- Stiffens the corner between an upright sliding gate and the roof sheet that sticks out from its top.
- Datum: the inside corner where the gate's sheet meets the roof's underside.
- Roof: reaches 530 mm from the gate, has an 18 mm fold at its far edge and weighs about 9 kg. Two ribs share it.
- Gate: carries two level bars, 50 x 12 mm, flat against its sheet. Their centres are 75 and 823 mm below the datum, and the rib stands against their ends and is welded to them.
- Fixed track beside the gate: its face is 29 mm from the gate's sheet, and the heads of its screws stand 3.3 mm out from that face, 39 mm below the datum. Its top, like those of the posts behind it, lies 19 mm below the datum.
- Fixed crossbars under the roof: 29 mm below the datum. The gate slides past all of these.
- Painted with the gate; 6,000 a year.

The track leaves under 29 mm beside the gate and under 19 mm below the roof, so the rib is a slim L cut from 10 mm S235 plate by laser.

The upright leg is 23 mm wide and 848 mm long, down to the lower edge of the lower bar. It clears the track by 6 mm and the track's screw heads by 2.7 mm, and can be welded to both bars. The arm reaches 525 mm, just short of the roof's folded edge, and is 16 mm deep, so it clears the track and posts by 3 mm.

Half the roof is 45 N spread along the arm. The arm's moment of inertia is 3,413 mm⁴, so its tip drops about 45 x 525³ / (8 x 206,000 x 3,413) = 1.2 mm and the corner sees 28 MPa. A 4 mm radius eases that corner. The part is flat and the same on both faces, so one blank serves every position.

The part in FreeCAD (millimetres):

```python
"""Gate rib."""

import FreeCAD as App
import Part
from FreeCAD import Vector
import math

SHEET = 2  # all guards and panels; bent with the same inside radius
GATE = dict(z=(745, 1633), y=535, lip=25, bar=(50, 12))
GATE_ROOF = dict(gap=6, lip=18)  # each gate carries half of it
GATE_RIB = dict(t=10, corner=4)  # stiffens the corner between a gate and its roof
TRACK = dict(h=40, z=(770, 1590), groove=(11, 6), roller=44)

ROLLER_LIFT = TRACK["h"] / 2 - TRACK["groove"][1] + TRACK["roller"] / 2
ROLLER_Z = (TRACK["z"][0] + ROLLER_LIFT, TRACK["z"][1] - ROLLER_LIFT - 0.3)

reach = GATE["y"] - GATE_ROOF["gap"] - 2 * SHEET
drop = GATE["z"][1] - 2 * SHEET - ROLLER_Z[0] + GATE["bar"][0] / 2
leg, arm = GATE["lip"] - SHEET, GATE_ROOF["lip"] - SHEET
t, r = GATE_RIB["t"], GATE_RIB["corner"]
low = -t / 2

# the inside corner is rounded in the profile
arc_start = Vector(leg, -arm - r, low)
arc_mid = Vector(leg + r - r * math.sqrt(0.5), -arm - r + r * math.sqrt(0.5), low)
arc_end = Vector(leg + r, -arm, low)

sides = Part.makePolygon([
    arc_end,
    Vector(reach, -arm, low),
    Vector(reach, 0, low),
    Vector(0, 0, low),
    Vector(0, -drop, low),
    Vector(leg, -drop, low),
    arc_start,
])
corner = Part.Arc(arc_start, arc_mid, arc_end).toShape()
profile = Part.Wire(sides.Edges + [corner])
rib = Part.Face(profile).extrude(Vector(0, 0, t))

result = rib
Part.show(result)
```
